A drone's two batteries stand side by side in a box on a tray. Design the side wall; one piece must serve left and right.

Datum: tray centre, top face; x outward, door at −y.

- Battery: outer face at x = 105.5, top at z = 181. A 3 mm foam sheet goes between, over y = −26 to 26 and z = 25 to 162.
- Tray: M4 screws at x = 137, y = 0 and ±100.
- Back panel: inner face at y = 110; 3 mm rivets at x = 119, z = 20, 95 and 168.
- Door: shuts at y = −110, reaching x = 116, and needs a face to close on.
- Hold-down strap: lies outside the wall above z = 163; 3 mm rivets at y = 18.5 and 58.5, z = 171.
- An 8 kg battery may lean on it at 1 g.
- Batteries need air.
- Room: up to x = 170 at the tray, but its M6 sling holes at x = 156, y = ±80 stay clear. The landing legs, at y = ±100, lean in to x = 137 at z = 180.
- 300 a year.

One bent sheet can be wall, door frame and foot together, so I cut it from 1.5 mm 5052, bend it and paint it. The wall's inner face is at x = 109, which leaves 0.5 mm beyond the foam.

Flanges turn outward at front and back to x = 125. The rear one takes the back panel's rivets and the front one is the face that the door shuts on. They also stiffen a wall that an 8 kg battery leans on with 78 N. A foot runs out to x = 146 under the three tray screws. Gaps at the lower corners keep the bends from tearing each other.

To serve both sides the piece is turned half round, so every hole pattern is the same front and rear. That leaves a few rivet holes empty, which costs less than a second part.

Thirty-two slots of 24 × 7 mm let air through.

The model, in CadQuery:

```python
"""Box side."""

import cadquery as cq

CLEAR = {3: 3.4, 4: 4.5, 5: 5.5, 6: 6.6}
LEG_Y = 100
TRAY_SCREW_X = 137
BOX_X, BOX_IN, BOX_Y, BOX_H, BOX_T, BEND_R, BOX_FOOT_X = 125, 109, 110, 180, 1.5, 1.5, 146
SLOT_X, SLOT_L, SLOT_W, SLOT_Z, SLOT_PITCH, SLOT_ROWS = (43, 74), 24, 7, 42, 17.5, 8
RIVET_D, BOX_RIVET_X, BOX_RIVET_Z = 3, 119, (20, 95, 168)
WING_RIVET_Y = (18.5, 58.5)
WING_RIVET_Z = 171

FOOT_HOLE_Y = (LEG_Y, 0, -LEG_Y)
SIDE_RIVETS = [(s * y, WING_RIVET_Z) for y in WING_RIVET_Y for s in (1, -1)]  # one piece serves left and right
RIVET_HOLE = RIVET_D + 0.1
VENT_SLOTS = [(s * x, SLOT_Z + i * SLOT_PITCH) for s in (1, -1) for x in SLOT_X for i in range(SLOT_ROWS)]

BEND_ZONE = BEND_R + BOX_T
RELIEF = BEND_ZONE + 1.5

face = BOX_IN + BOX_T

# Side panel with its two upright flanges
side = (
    cq.Workplane("XY", origin=(0, 0, RELIEF))
    .moveTo(BOX_X, BOX_Y)
    .lineTo(BOX_IN + BEND_ZONE, BOX_Y)
    .tangentArcPoint((-BEND_ZONE, -BEND_ZONE))
    .lineTo(BOX_IN, BEND_ZONE - BOX_Y)
    .tangentArcPoint((BEND_ZONE, -BEND_ZONE))
    .lineTo(BOX_X, -BOX_Y)
    .lineTo(BOX_X, BOX_T - BOX_Y)
    .lineTo(face + BEND_R, BOX_T - BOX_Y)
    .tangentArcPoint((-BEND_R, BEND_R))
    .lineTo(face, BOX_Y - BEND_ZONE)
    .tangentArcPoint((BEND_R, BEND_R))
    .lineTo(BOX_X, BOX_Y - BOX_T)
    .close()
    .extrude(BOX_H - RELIEF)
)

# Foot flange
foot = (
    cq.Workplane("XZ")
    .moveTo(BOX_IN, RELIEF + 1)
    .lineTo(BOX_IN, BEND_ZONE)
    .tangentArcPoint((BEND_ZONE, -BEND_ZONE))
    .lineTo(BOX_FOOT_X, 0)
    .lineTo(BOX_FOOT_X, BOX_T)
    .lineTo(face + BEND_R, BOX_T)
    .tangentArcPoint((-BEND_R, BEND_R))
    .lineTo(face, RELIEF + 1)
    .close()
    .extrude(BOX_Y - RELIEF, both=True)
)

# Openings
panel = cq.Workplane("YZ", origin=(BOX_IN, 0, 0))
vent_slots = panel.pushPoints(VENT_SLOTS).slot2D(SLOT_L, SLOT_W).extrude(BOX_T)
wing_rivets = panel.pushPoints(SIDE_RIVETS).circle(RIVET_HOLE / 2).extrude(BOX_T)
foot_holes = (
    cq.Workplane("XY")
    .pushPoints([(TRAY_SCREW_X, y) for y in FOOT_HOLE_Y])
    .circle(CLEAR[4] / 2)
    .extrude(BOX_T)
)
flange_rivets = (
    cq.Workplane("XZ")
    .pushPoints([(BOX_RIVET_X, z) for z in BOX_RIVET_Z])
    .circle(RIVET_HOLE / 2)
    .extrude(BOX_Y, both=True)
)

result = (
    side.union(foot)
    .cut(vent_slots)
    .cut(wing_rivets)
    .cut(foot_holes)
    .cut(flange_rivets)
)
```
